A metal port frame on a server card is open on top, and radio noise would escape there. Design the lid that closes it and makes electrical contact with it. Sizes in mm: y from the bracket's outer face, z from the board.

- The frame is 20.7 wide, with its roof at z 7.8 and its rear wall at y 34.6. The roof's outer edges are chamfered by 0.4.
- Across the front stands a flange, up to z 9.8 and as far back as y 4.5.
- Its openings, up to 18.1 wide, lie between about y 7 and 21 and y 25 and 33.5.
- Each side has two lugs, 3 long and 0.4 proud, at y 14.5 and 22. They slope on top and end in a ledge at z 1.6.
- Each side also has a wedge, 0.9 proud, from y 28 to 32.4 and up to z 5.2.
- Round bosses bulge from the sides as far back as y 10.3.
- Lanes run on the board and pass under the rear wall through an arch 0.6 high.
- The port's housing and contacts stand 5.4 high inside.

It goes on from above by hand, without tools. Yearly need: 100,000.

The lid has to snap on and keep pressing, which calls for a spring: 0.2 mm stainless 301, cut and folded in a progressive die.

Its sides lean in by 3 degrees, so each foot would rest about 0.3 mm inside the frame's wall. Passing a lug adds 0.4 mm, and the bending stress is then 3 x 193,000 x 0.7 x 0.2 / (2 x 6.7²) = 900 MPa for a moment, which a spring-hard temper bears. Windows of 3.3 x 2.3 mm then catch under the ledges. A rear flap leans in by 7 degrees, presses on the rear wall and ends 0.6 mm above the board.

The sides start at y 10.8, behind the bosses, and step up to 5.5 mm over the wedges. Ahead of them the top runs on as a 19 mm wide lap to y 4.8 and covers the front opening. A lanced finger dips 15 degrees from the top and stays more than 1 mm above the contacts.

The model, in OpenSCAD:

```openscad
// Cage cover.

$fn = 96;

NOSE_H = 7.8;
CAGE_W = 20.7;
CAGE_END = 34.6;
PARTING = 1.6;
ARCH_H = 0.6;
WEDGE_Y = 30.2;
WEDGE_L = 4.4;
WEDGE_H = 5.2;
LUG_YS = [14.5, 22];
LUG_L = 3;
LUG_H = 2;
COVER_T = 0.2;
COVER_R = 0.8;
COVER_FROM = 10.8;
COVER_LOW = 0.3;
COVER_PLAY = 0.15;
FLAP_W = 18.4;
FLAP_R = 1.2;
// inner faces
COVER_SIDE = CAGE_W / 2 + 0.1;
COVER_BACK = CAGE_END + 0.5;
// sides and flap lean in: they press on the cage, and so earth the cover
COVER_TOE = 3;
FLAP_TOE = 7;
COVER_TO = CAGE_END - FLAP_R;  // where the sides end
// the cover's top runs on over the cage's roof
LAP_W = 19;
LAP_FROM = 4.8;
LUG_WINDOW = [LUG_L + 2 * COVER_PLAY, LUG_H + 2 * COVER_PLAY];
LUG_WINDOW_Z = PARTING + LUG_H / 2;
// the sides step up over the wedges
SKIRT_FROM = WEDGE_Y - WEDGE_L / 2 - 2 * COVER_PLAY;
SKIRT_Z = WEDGE_H + 2 * COVER_PLAY;
FINGER_ROOT = 30.3;
FINGER_L = 4.8;
FINGER_W = 3;
FINGER_GAP = 0.5;
FINGER_ANGLE = 15;
eps = 0.01;

function unit(v) = v / norm(v);

// A strip that follows its middle line, with an inside radius at each corner.
module bent(middle_line, thickness, radius, width) {
    last = len(middle_line) - 1;
    legs = [for (i = [0:last - 1]) unit(middle_line[i + 1] - middle_line[i])];
    turn = sign(cross(legs[0], legs[1]));
    normals = [for (leg = legs) turn * [-leg.y, leg.x]];  // towards the inside of the bends
    middle_r = radius + thickness / 2;

    // one face of the strip, with radius r at its bends
    function face(r) = [
        middle_line[0] + normals[0] * (middle_r - r),
        for (i = [1:last - 1])
            let (
                n = normals[i - 1],
                m = normals[i],
                centre = middle_line[i] + (n + m) * (middle_r / (1 + n * m)),
                start = atan2(-n.y, -n.x),
                sweep = turn * acos(n * m),
                steps = ceil(abs(sweep) / 360 * $fn)
            )
            for (k = [0:steps])
                let (a = start + sweep * k / steps)
                centre + r * [cos(a), sin(a)],
        middle_line[last] + normals[last - 1] * (middle_r - r)
    ];

    outside = face(radius + thickness);
    inside = face(radius);

    // out along the outside of the bends and back along the inside
    linear_extrude(width, center = true)
        polygon(concat(outside, [for (i = [len(inside) - 1:-1:0]) inside[i]]));
}

half = COVER_T / 2;
x = COVER_SIDE + half;
y = COVER_BACK + half;
z = NOSE_H + half;
foot = x - (z - COVER_LOW) * tan(COVER_TOE);
flap_foot = y - (z - ARCH_H) * tan(FLAP_TOE);

module cover() {
    translate([0, (COVER_FROM + COVER_TO) / 2, 0])
        rotate([90, 0, 0])
            bent([[-foot, COVER_LOW], [-x, z], [x, z], [foot, COVER_LOW]],
                 COVER_T, COVER_R, COVER_TO - COVER_FROM);
    flap();
    lap();
}

module flap() {
    rotate([90, 0, 90])
        bent([[COVER_TO - eps, z], [y, z], [flap_foot, ARCH_H]], COVER_T, FLAP_R, FLAP_W);
}

module lap() {
    translate([-LAP_W / 2, LAP_FROM, z - half])
        cube([LAP_W, COVER_FROM - LAP_FROM + eps, COVER_T]);
}

module windows() {
    for (lug = LUG_YS)
        translate([0, lug, LUG_WINDOW_Z])
            cube([2 * CAGE_W, LUG_WINDOW.x, LUG_WINDOW.y], center = true);
}

module skirt() {
    translate([-CAGE_W, SKIRT_FROM, 0])
        cube([2 * CAGE_W, COVER_TO - SKIRT_FROM + eps, SKIRT_Z]);
}

module finger_slot() {
    translate([-FINGER_W / 2 - FINGER_GAP, FINGER_ROOT - FINGER_L - FINGER_GAP, z - half - eps])
        cube([FINGER_W + 2 * FINGER_GAP, FINGER_L + 2 * FINGER_GAP, COVER_T + 2 * eps]);
}

// the lanced finger stays clear of the contacts
tip = [FINGER_ROOT - FINGER_L * cos(FINGER_ANGLE), z - FINGER_L * sin(FINGER_ANGLE)];

module finger() {
    rotate([90, 0, 90])
        bent([[FINGER_ROOT + FINGER_GAP + eps, z], [FINGER_ROOT, z], tip], COVER_T, COVER_R, FINGER_W);
}

union() {
    difference() {
        cover();
        windows();
        skirt();
        finger_slot();
    }
    finger();
}
```
